The second gear of a servo's reduction runs loose on a 1.2 mm steel shaft, which itself turns slowly with the output. Datum: shaft axis at the 1.7 mm shoulder that the gear rests on, z up.

Requirements:
- Both mates are on one axis, 5.8 mm toward +y.
- Driven 37:9 by a PA6 pinion: 9 teeth, module 0.25, 20 degrees, shift 0.45, tip 2.94, z -0.3 to 1.5. Tooth load 5.8 N at stall.
- Drives a 25-tooth PA6-GF30 wheel at 25:8: module 0.35, tip 9.18, z 1.5 to 3.2. Tooth load 17 N.
- Backlash 0.03 mm in each mesh.
- The output gear's underside is at z 3.5; keep some end play.
- Lubricated with grease. Yearly need: 200,000.

Both mates are nylon, so this gear is polyester: like plastics rubbing together wear faster. The glass filling is for the pinion, which passes 17 N through eight small teeth at stall. Injection moulding makes wheel and pinion in one shot.

The wheel has 37 teeth on a 1.2 mm face, and stays 0.3 mm below the next wheel. The pinion's 8 teeth are shifted by 0.3 module. Its root circle is 2.23 mm across, which leaves 0.5 mm of wall round the 1.24 mm bore.

At 3.35 mm high, the gear has 0.15 mm of end play under the output gear. The pinion's upper tooth ends are chamfered for the wheel that comes down over them, and the bore has a lead-in below. Three gates, sunk 0.2 mm into the wheel's underside, let the glass-filled melt spread evenly.

The part in build123d (millimetres):

```python
"""Gear 2."""

import math
from collections import namedtuple
from build123d import *

EDGE_R = 0.3
LEAD_IN, SMALL_LEAD_IN = 0.3, 0.15  # the lead-ins of small bores and shafts are LEAD_IN long and SMALL_LEAD_IN wide
Mesh = namedtuple("Mesh", "module pinion wheel centres shift pinion_d wheel_d face")
MOTOR_CENTRES, CENTRES, PRESSURE_ANGLE = 5.6, 5.8, 20
MESHES = [
    Mesh(0.2, 9, 47, MOTOR_CENTRES, 0.5, 2.36, 9.6, 0.7),
    Mesh(0.25, 9, 37, CENTRES, 0.45, 2.94, 9.65, 1.2),
    Mesh(0.35, 8, 25, CENTRES, 0.3, 3.7, 9.18, 1.7),
    Mesh(0.4, 7, 21, CENTRES, 0.5, 3.88, 9.28, 3.6),
]
TIP_CLEARANCE, ROOT_ARC = 0.27, 0.3  # in modules
BACKLASH = 0.03  # of each mesh
FACES = [mesh.face for mesh in MESHES]
DECK_GAP, GEAR_GAP, END_PLAY = 0.2, 0.3, 0.15  # the wheels stay apart when a stack floats up by its end play
WHEEL_Z = [DECK_GAP + GEAR_GAP * k + sum(FACES[:k]) for k in range(4)]  # undersides above the deck
RUNNING_PLAY = 0.04
GATES, GATE_RADIUS, GATE_WELL_D, GATE_WELL_H = 3, 2.6, 1, 0.2  # the gates' scars lie sunk under each wheel
POT_SHAFT_D = 1.2
ON_FLOOR = (Align.CENTER, Align.CENTER, Align.MIN)
HANGING = (Align.CENTER, Align.CENTER, Align.MAX)


def level(z):
    return Plane.XY.offset(z)


def polar(radius, degrees):
    return radius * math.cos(math.radians(degrees)), radius * math.sin(math.radians(degrees))


def involute(angle):
    return math.tan(angle) - angle


def gear_outline(mesh, is_pinion, toward, z=0.0):
    """Involute teeth with round roots. A pinion points a tooth at its mate, a wheel a gap."""
    module, pinion, wheel, centres, pinion_shift, pinion_d, wheel_d, _ = MESHES[mesh]
    angle = math.radians(PRESSURE_ANGLE)
    working = math.acos(module * (pinion + wheel) / 2 * math.cos(angle) / centres)
    wheel_shift = (involute(working) - involute(angle)) * (pinion + wheel) / 2 / math.tan(angle) - pinion_shift
    teeth, shift, tip, mate = (pinion, pinion_shift, pinion_d / 2, wheel_d / 2) if is_pinion else (wheel, wheel_shift, wheel_d / 2, pinion_d / 2)
    step = 360 / teeth
    base = module * teeth / 2 * math.cos(angle)
    root = centres - mate - TIP_CLEARANCE * module
    foot = max(base, root + ROOT_ARC * module)
    thickness = math.pi / 2 + 2 * shift * math.tan(angle) - BACKLASH / 2 / module
    first, last = (math.sqrt((radius / base) ** 2 - 1) for radius in (foot, tip))
    rolls = [math.sqrt(first**2 + (last**2 - first**2) * share) for share in (0, 0.08, 0.3, 0.62, 1)]
    flank = [(base * math.hypot(1, roll), math.degrees(thickness / teeth + involute(angle) - roll + math.atan(roll))) for roll in rolls]
    rising = [polar(radius, -half) for radius, half in flank]
    falling = [polar(radius, half) for radius, half in reversed(flank)]
    with BuildLine() as tooth:
        Spline(*rising)
        ThreePointArc(rising[-1], (tip, 0), falling[0])
        Spline(*falling)
        ThreePointArc(falling[-1], polar(root, step / 2), polar(foot, step - flank[0][1]))
    with BuildSketch(level(z)) as outline:
        with BuildLine():
            with PolarLocations(0, teeth, toward if is_pinion else toward + step / 2):
                add(tooth.line)
        make_face()
    return outline.sketch


def pinion_teeth(mesh, toward, height):
    """A pinion on z = 0. The upper ends of its teeth are chamfered, since its wheel is dropped in from there."""
    with BuildPart() as teeth:
        Cylinder(MESHES[mesh].pinion_d / 2 + SMALL_LEAD_IN, height, align=ON_FLOOR)
        chamfer(teeth.edges().group_by(Axis.Z)[-1], LEAD_IN + SMALL_LEAD_IN)
        extrude(gear_outline(mesh, True, toward), height, mode=Mode.INTERSECT)
    return teeth.part


def groove(inner, outer, depth):
    """A ring that cores out a wheel, open at z = 0; a negative depth goes down."""
    with BuildPart() as ring:
        with BuildSketch():
            Circle(outer)
            Circle(inner, mode=Mode.SUBTRACT)
        extrude(amount=depth)
        fillet(ring.edges().group_by(Axis.Z)[-1 if depth > 0 else 0], EDGE_R)
    return ring.part


def mouth(d, up=True, width=SMALL_LEAD_IN):
    """The lead-in of a hole that opens upward or downward at z = 0."""
    with BuildPart() as cone:
        if up:
            Cone(d / 2 - width / 2, d / 2 + width, 1.5 * LEAD_IN, align=HANGING)
        else:
            Cone(d / 2 + width, d / 2 - width / 2, 1.5 * LEAD_IN, align=ON_FLOOR)
    return cone.part


mesh = 1
wheel_toward = 90
pinion_toward = 90
shaft_d = POT_SHAFT_D
height = WHEEL_Z[3] - END_PLAY - WHEEL_Z[1]
cored = None

with BuildPart() as gear:
    extrude(gear_outline(mesh, False, wheel_toward), FACES[mesh])
    with Locations((0, 0, FACES[mesh])):
        add(pinion_teeth(mesh + 1, pinion_toward, height - FACES[mesh]))
        if cored:
            add(groove(*cored), mode=Mode.SUBTRACT)
    with PolarLocations(GATE_RADIUS, GATES):
        Cone(GATE_WELL_D / 2 + GATE_WELL_H, GATE_WELL_D / 2, GATE_WELL_H, align=ON_FLOOR, mode=Mode.SUBTRACT)
    Cylinder((shaft_d + RUNNING_PLAY) / 2, height, align=ON_FLOOR, mode=Mode.SUBTRACT)
    add(mouth(shaft_d + RUNNING_PLAY, up=False), mode=Mode.SUBTRACT)

result = gear.part
```
